Two of a toy quadcopter's four rotors turn anticlockwise, seen from above. This is their propeller; the other two use its mirror image, and an assembler must not mix them up.

Heights are from the flat top of the motor pod, on the rotor's axis.

- Motor shaft: 1.0 mm in diameter, tip at 4.0 mm. The pod's top is 12 mm across, with marks 0.3 mm high at 3.9 mm radius.
- Guard ring round it: opening of 24.1 mm radius, top at 4.45 mm.
- Duty: 0.29 N of thrust at 28,500 rpm for 1.4 mN m. A blocked motor gives 4.5 mN m.
- It hits walls and furniture, and must come off by hand when damaged.
- The moulder can't fill blades much thinner than 0.9 mm.
- Yearly need: 200,000.

Blades that hit furniture should bend and spring back, so the propeller is injection moulded in PP.

Three blades reach 22.8 mm radius, about 1.3 mm short of the guard. Their pitch falls from 22° near the root to 14° at the tip, because the tip moves faster through the same air. They are cambered aerofoils, 1.0 to 0.9 mm thick, and both edges keep 0.3 mm so that they fill.

The hub's bore is 0.97 mm for the 1.0 mm shaft. With PP at 1,300 MPa that gives about 25 MPa of grip. At a friction of 0.2 over 3 mm it holds 25 x 0.2 x π x 1² x 3 / 2 = 24 mN m, before the plastic relaxes, against 4.5 at stall. The bore is 3.3 mm deep, so the shaft's tip stops the hub 0.7 mm above the pod.

A pip under each blade marks this hand and matches the marks on the pod. Thrust and pull-off, some 47 N when new, are to be tested.

The part in CadQuery (millimetres):

```python
"""Propeller CCW. z = 0 is the underside of its hub, 0.7 above the pod's top."""

import math
import cadquery as cq

DRAFT = 1.5
SLOPE = math.tan(math.radians(DRAFT))
MOTOR_FACE = -1
SHAFT_OUT = 5
BLADES, PROP_AT = 3, 0.7
HUB_R, HUB_H = 1.9, 4.9
HUB_BORE_D, HUB_BORE_L = 0.97, MOTOR_FACE + SHAFT_OUT - PROP_AT  # off a ground core pin, to 0.015; the shaft's tip seats on its floor
BLADE_ROWS = [(1, 1.1, -0.9, 3.3, 25, 1.1), (6.3, 2, -5.5, 3.3, 22, 1), (22.8, 2.7, -2.8, 2.9, 14, 0.9)]
BLADE_TIP_R, BLADE_EDGE, CAMBER = 0.9, 0.3, 0.03  # camber as a share of the chord; both edges keep a land, so that they fill
AEROFOIL = [(0, 0), (0.05, 0.55), (0.15, 0.9), (0.35, 1), (0.6, 0.9), (0.8, 0.58), (1, 0)]  # share of the chord, and of the thickness over the land
PIP_AT, PIP_D, PIP_H = 3.9, 0.9, 0.3  # pips under the anticlockwise blades and on their pods tell the hands apart


def blade_curve(row, level):
    """Points across a blade from its leading edge: level 1 is its back, -1 its face, 0 the camber line."""
    x, lead, trail, z, pitch, thick = row
    points = []
    for along, full in AEROFOIL:
        y, arch = lead + (trail - lead) * along, 4 * CAMBER * (lead - trail) * along * (1 - along)
        points.append(cq.Vector(x, y, z + y * math.tan(math.radians(pitch)) + arch - 0.3 + level * (BLADE_EDGE + full * (thick - BLADE_EDGE)) / 2))
    return points


def blade_spline(points):
    return cq.Edge.makeSpline(points, parameters=[along ** 0.7 for along, _ in AEROFOIL])


def blade_tip():
    """The prism that the blade is trimmed to, with the two corners of its tip rounded."""
    (x0, lead0, trail0, *_), (x1, lead1, trail1, *_) = BLADE_ROWS[-2:]
    return (
        cq.Workplane("XY", origin=(0, 0, -2))
        .polyline([(0, -8), (x0, trail0 - 0.1), (x1 - 0.1, trail1 - 0.1), (x1 - 0.1, lead1 + 0.1), (x0, lead0 + 0.1), (0, 4)])
        .close()
        .extrude(HUB_H + 4)
        .edges("|Z")
        .edges(">X")
        .fillet(BLADE_TIP_R + 0.3)
    )


def propeller():
    sections = []
    for row in BLADE_ROWS:
        back, face = blade_curve(row, 1), blade_curve(row, -1)
        sections.append(cq.Wire.assembleEdges([
            blade_spline(back),
            cq.Edge.makeLine(back[-1], face[-1]),
            blade_spline(face),
            cq.Edge.makeLine(face[0], back[0]),
        ]))
    pip_low, pip_high = 2.7 - PIP_H, 3.2
    pip_root = PIP_D / 2 + (pip_high - pip_low) * SLOPE / 2
    pip = cq.Solid.makeCone(PIP_D / 2, pip_root, pip_high - pip_low, cq.Vector(PIP_AT, 0, pip_low), cq.Vector(0, 0, 1))
    blade = (
        cq.Workplane(obj=cq.Solid.makeLoft(sections, True))
        .intersect(blade_tip())
        .union(cq.Workplane(obj=pip))
    )

    part = cq.Workplane("XY").circle(HUB_R).extrude(HUB_H).faces(">Z").edges().fillet(0.8)
    for i in range(BLADES):
        part = part.union(blade.rotate((0, 0, 0), (0, 0, 1), i * 360 / BLADES))

    r = HUB_BORE_D / 2  # pressed on the 1 mm shaft
    bore = (
        cq.Workplane("XZ")
        .polyline([(0, 0), (r + 0.25, 0), (r, 0.3), (r, HUB_BORE_L), (0, HUB_BORE_L)])
        .close()
        .revolve(360, (0, 0, 0), (0, 1, 0))
    )
    return part.cut(bore)


result = propeller()
```
